Closes the rear of a 40 mm servo motor, holds the rear bearing and lets the power lead in. Zero is the housing's rear face, z rearward.

- Housing: 36 mm bore; M2.5 threads at (10, 17.5) and (-10, -17.5); 2 mm dowel out 2.5 mm at (-17.5, -11). Winding pegs reach z = -3.5.
- Bearing 15 x 5 mm from z = 4, free to slide, with a 0.9 mm spring washer behind; 26 N across. Its 6 mm shaft runs on through the shield to a 10 mm encoder hub that starts at z = 14.5.
- Encoder seat at z = 15: 19.95 mm spigot, 1 mm long; M2 screws on a 25 mm circle at 90, 225 and 315°; 1.95 mm peg, 1.4 long, at 190°.
- Cover behind: M2.5 screws at ±(16.3, 16.3).
- Side x = 19.3: 15 x 22 mm outlet centred at z = 7.5, M2 screws at z = 2.7, y = 8.5 and z = 12.3, y = -8.5. Through its centre an 8.1 x 3.2 mm plug enters a socket on the winding, 9.2 mm wide, from x = 10.5 to 14.7; an earth screw goes beside it.

M4 screws with 7 mm heads pass at ±(-16.3, 16.3). IP54, 88 °C. 10,000 a year.

With faces on three sides and a hollow inside, this suits a die casting in A380; only the seats, joints, side flat and holes are machined.

The spigot is 35.97 mm across and has an O-ring groove. At 2.7 mm long it clears the winding's pegs by 0.8 mm. Spigot and bearing seat are turned together, so the bearing runs true to the housing. The seat is 15.01 mm, loose enough for the bearing to slide, and ends at 9.9 mm to leave the washer its 0.9 mm.

Round the seat's 19.6 mm hub the casting is hollow out to 32.4 mm, which gives the power connection its room. A window of 5 x 9 mm passes the plug, with an M2.5 earth hole beside it. The M2 outlet holes are blind, so they open no way in.

The body screws' heads sink into notches 3.5 mm deep, clear of the cover.

The part in build123d (millimetres):

```python
"""Rear shield."""

import functools
import math
from build123d import *

FRAME = 40
HALF = FRAME / 2
CORNER_R = 3.5  # the two full corners
RELIEF, RELIEF_R, RELIEF_EDGE_R = 12.5, 3.5, 0.8  # the two corners that clear the mounting screws
FLANGE_T = 5.5
HOUSING_L = 52.5
SHIELD_L = 15
HOUSING_Z = FLANGE_T
SHIELD_Z = HOUSING_Z + HOUSING_L
DRAFT_OUT, DRAFT_IN, DRAFT_POCKET = 1.25, 2.5, 3  # die castings
CAST_R = 0.5
STOCK = 0.4  # left on castings for machining
LEAD = 0.3  # lead-in chamfers
M2_DRILL = 1.6
M25_CLEAR = 2.8
BODY_SCREWS = [(10, 17.5), (-10, -17.5)]
NOTCH_W, NOTCH_DEPTH = 5.4, 3.5
COVER_SCREWS = [(16.3, 16.3), (-16.3, -16.3)]
DOWEL_D = 2
DOWEL_PLAY = 0.1
DOWEL_ROOM = 0.6
DOWEL_AT = (-17.5, -11)
DOWEL_OUT = 2.5
REAR_BEARING, REAR_BEARING_Z = (6, 15, 5, 8.9), 62  # 696, sliding
REAR_BEARING_END = REAR_BEARING_Z + REAR_BEARING[2]
WAVE_H = 0.9
SPIGOT_L, SPIGOT_PLAY = 3.2, 0.03
GROOVE_W = 1.3
GROOVE_DEPTH = 0.8
GROOVE_FROM = 0.8
REAR_SPIGOT_L, REAR_GROOVE_FROM = 2.7, 0.5  # this spigot's length and groove; it clears the winding's pegs even if they stand 0.5 mm too far out
STATOR_D = 36
SHIELD_ROOM_D, SHIELD_FLOOR, SHIELD_HUB_D, SHIELD_HUB_Z, SHIELD_PASS_D = 32.4, 11.5, 19.6, 3.5, 11.4
SHIELD_SEAT_END = REAR_BEARING_END + WAVE_H - SHIELD_Z
CORNER_CORE_D, CORNER_CORE_DEPTH = 4.4, 7.5
WINDOW, WINDOW_R, SIDE_WALL = (5, 9), 1.6, 6  # along and across the motor, and the depth that clears the wall
EARTH_AT = (-2.3, 6.7)
RECESS_D, RECESS_DEPTH = 20, 1.2
ENCODER_PCD = 25
ENCODER_ANGLES = (90, 225, 315)
BOARD_PEG_ANGLES = (10, 190)
CARRIER_PEG_HOLE, CARRIER_PEG_H = 2, 1.4  # it clocks the carrier in the shield
PAD_X, PAD_W = 19.3, 23  # the side flat that the power outlet seats on
OUTLET_SCREWS = [(4.8, 8.5), (-4.8, -8.5)]
OUTLET_TAP = 3.7
OUTLET_DRILL = 4.5
POWER_Z = SHIELD_Z + SHIELD_L / 2


def polar(radius, angle):
    return radius * math.cos(math.radians(angle)), radius * math.sin(math.radians(angle))


def slope(length, angle):
    return length * math.tan(math.radians(angle))


def outline(corners, plane=Plane.XY):
    """A sketch through corners (x, y) or (x, y, radius)."""
    with BuildSketch() as sketch:
        Polygon(*[corner[:2] for corner in corners], align=None)
        for x, y, radius in (corner for corner in corners if len(corner) == 3):
            fillet(sketch.vertices().sort_by_distance((x, y, 0))[0], radius)
    face = sketch.sketch.face()
    return plane * (face if face.normal_at().Z > 0 else -face)


def section(corners):
    """Half a section, as (radius, z), to revolve about z."""
    return outline(corners, Plane.XZ)


def half_turn(corners):
    """Completes an outline that repeats after half a turn."""
    return corners + [(-x, -y, *radius) for x, y, *radius in corners]


def drafted(corners, foot, height, angle):
    """A prism on z = foot whose sides lean in by the angle."""
    base = Plane.XY.offset(foot)
    with BuildPart() as prism:
        extrude(outline(corners, base), height)
        draft(prism.faces().filter_by(Plane.XY, reverse=True), base, math.copysign(angle, height))
    return prism.part


def inside_corners(part):
    """The sharp hollow edges, which a die or mould wants rounded."""
    faces = {}
    for face in part.faces():
        for edge in face.edges():
            faces.setdefault(edge, []).append(face)

    def sharp(edge):
        normals = [face.normal_at(edge @ 0.5) for face in faces.get(edge, [])]
        return len(normals) == 2 and normals[0].dot(normals[1]) < 0.8

    return part.edges().filter_by(lambda edge: sharp(edge) and edge.is_interior)


def drilled(diameter, depth, drill, drill_depth):
    """Half the section of a blind tapped hole that runs toward -z."""
    point = slope(drill / 2, 31)
    return section([(0, 0), (diameter / 2, 0), (diameter / 2, -depth), (drill / 2, -depth), (drill / 2, -drill_depth), (0, -drill_depth - point)])


def tapped_hole(diameter, depth, drill, drill_depth):
    with BuildPart() as hole:
        revolve(drilled(diameter, depth, drill, drill_depth), Axis.Z)
    return hole.part


def blind_hole(diameter, depth):
    """It runs toward -z and ends in the drill's point."""
    with BuildPart() as hole:
        revolve(section([(0, 0), (diameter / 2, 0), (diameter / 2, -depth), (0, -depth - slope(diameter / 2, 31))]), Axis.Z)
    return hole.part


def screw_notches(z):
    """The two pockets for the body screws' heads, open to the sides."""
    with BuildSketch(Plane.XY.offset(z)) as notches:
        for x, y in BODY_SCREWS:
            with Locations((x, y + math.copysign(NOTCH_W / 2, y))):
                SlotOverall(2 * NOTCH_W, NOTCH_W, rotation=90)
    return notches.sketch


def side_plane(z, x=PAD_X):
    """The axes of an outlet that sits at z."""
    return Plane(origin=(x, 0, z), x_dir=(0, 0, -1), z_dir=(1, 0, 0))


FRAME_OUTLINE = half_turn([(HALF, HALF, CORNER_R), (-RELIEF, HALF, RELIEF_EDGE_R), (-RELIEF, RELIEF, RELIEF_R), (-HALF, RELIEF, RELIEF_EDGE_R)])
ENCODER_HOLES = [polar(ENCODER_PCD / 2, angle) for angle in ENCODER_ANGLES]
BOARD_PEGS = [polar(ENCODER_PCD / 2, angle) for angle in BOARD_PEG_ANGLES]
CARRIER_PEG = BOARD_PEGS[1]
DOWEL_MATE = (DOWEL_D + DOWEL_PLAY, DOWEL_OUT + DOWEL_ROOM)


def spigot_cut(bore, face, way, end=SPIGOT_L, groove_from=GROOVE_FROM):
    """The room that the lathe clears round a spigot for that bore: joint face, O-ring groove and lead-in."""
    r, groove = (bore - SPIGOT_PLAY) / 2, bore / 2 - GROOVE_DEPTH
    steps = [(FRAME, 0), (r, 0), (r, groove_from), (groove, groove_from), (groove, groove_from + GROOVE_W), (r, groove_from + GROOVE_W),
             (r, end - LEAD), (r - LEAD, end), (FRAME, end)]
    return [(radius, face + way * along) for radius, along in steps]


SHIELD_SPIGOT_CUT = spigot_cut(STATOR_D, 0, -1, REAR_SPIGOT_L, REAR_GROOVE_FROM)
SHIELD_SEAT = [(REAR_BEARING[1] / 2 + LEAD, SHIELD_HUB_Z), (REAR_BEARING[1] / 2 + 0.005, SHIELD_HUB_Z + LEAD), (REAR_BEARING[1] / 2 + 0.005, SHIELD_SEAT_END), (0, SHIELD_SEAT_END)]
SHIELD_BACK = [(0, SHIELD_L - RECESS_DEPTH), (RECESS_D / 2, SHIELD_L - RECESS_DEPTH), (RECESS_D / 2, SHIELD_L - LEAD), (RECESS_D / 2 + LEAD, SHIELD_L), (FRAME, SHIELD_L)]


@functools.cache
def shield_casting():
    room, hub, seat, back = SHIELD_ROOM_D / 2, SHIELD_HUB_D / 2, REAR_BEARING[1] / 2 - STOCK, SHIELD_L + STOCK
    with BuildPart() as casting:
        add(drafted(FRAME_OUTLINE, -STOCK, SHIELD_L + 2 * STOCK, DRAFT_OUT))
        revolve(section([(0, -REAR_SPIGOT_L), (STATOR_D / 2 + STOCK - 0.1, -REAR_SPIGOT_L), (STATOR_D / 2 + STOCK, -STOCK), (0, -STOCK)]), Axis.Z)
        revolve(section([(0, -REAR_SPIGOT_L), (room, -REAR_SPIGOT_L), (room - slope(SHIELD_FLOOR + REAR_SPIGOT_L, DRAFT_IN), SHIELD_FLOOR, 1),
                         (hub + slope(SHIELD_FLOOR - SHIELD_HUB_Z, DRAFT_POCKET), SHIELD_FLOOR, 1), (hub, SHIELD_HUB_Z), (seat + 0.15, SHIELD_HUB_Z),
                         (seat - 0.2, SHIELD_SEAT_END - STOCK), (SHIELD_PASS_D / 2, SHIELD_SEAT_END - STOCK),
                         (SHIELD_PASS_D / 2 + 0.25, SHIELD_L - RECESS_DEPTH + STOCK), (RECESS_D / 2 - STOCK - 0.1, SHIELD_L - RECESS_DEPTH + STOCK),
                         (RECESS_D / 2 - STOCK, back), (0, back)]), Axis.Z, mode=Mode.SUBTRACT)
        with BuildSketch(Plane.XY.offset(-STOCK)):
            with Locations(*COVER_SCREWS):
                Circle(CORNER_CORE_D / 2)
        extrude(amount=CORNER_CORE_DEPTH + STOCK, taper=DRAFT_POCKET, mode=Mode.SUBTRACT)
        fillet(inside_corners(casting.part), CAST_R)
        extrude(screw_notches(back), -NOTCH_DEPTH - STOCK, taper=DRAFT_POCKET, mode=Mode.SUBTRACT)
    return casting.part


dowel_hole, peg_hole = blind_hole(*DOWEL_MATE), blind_hole(CARRIER_PEG_HOLE, CARRIER_PEG_H + DOWEL_ROOM)
outlet_hole = tapped_hole(2, OUTLET_TAP, M2_DRILL, OUTLET_DRILL)
side = side_plane(POWER_Z - SHIELD_Z)
with BuildPart() as shield:
    add(shield_casting())
    for cut in (SHIELD_SPIGOT_CUT, [(0, SHIELD_HUB_Z), *SHIELD_SEAT], [*SHIELD_BACK, (FRAME, SHIELD_L + 1), (0, SHIELD_L + 1)]):
        revolve(section(cut), Axis.Z, mode=Mode.SUBTRACT)
    with Locations(*BODY_SCREWS):
        Hole(M25_CLEAR / 2)
    with Locations(*COVER_SCREWS):
        Hole(2.5 / 2)
    with Locations(*ENCODER_HOLES):
        Hole(2 / 2)
    with Locations(Location((*DOWEL_AT, 0), (180, 0, 0))):
        add(dowel_hole, mode=Mode.SUBTRACT)
    with Locations((*CARRIER_PEG, SHIELD_L)):
        add(peg_hole, mode=Mode.SUBTRACT)
    with BuildSketch(side):
        Rectangle(SHIELD_L + 2, PAD_W)
    extrude(amount=1, mode=Mode.SUBTRACT)
    with BuildSketch(side):
        RectangleRounded(*WINDOW, WINDOW_R)
        with Locations(EARTH_AT):
            Circle(2.5 / 2)
    extrude(amount=-SIDE_WALL, mode=Mode.SUBTRACT)
    with Locations(side), Locations(*OUTLET_SCREWS):
        add(outlet_hole, mode=Mode.SUBTRACT)

result = shield.part
```
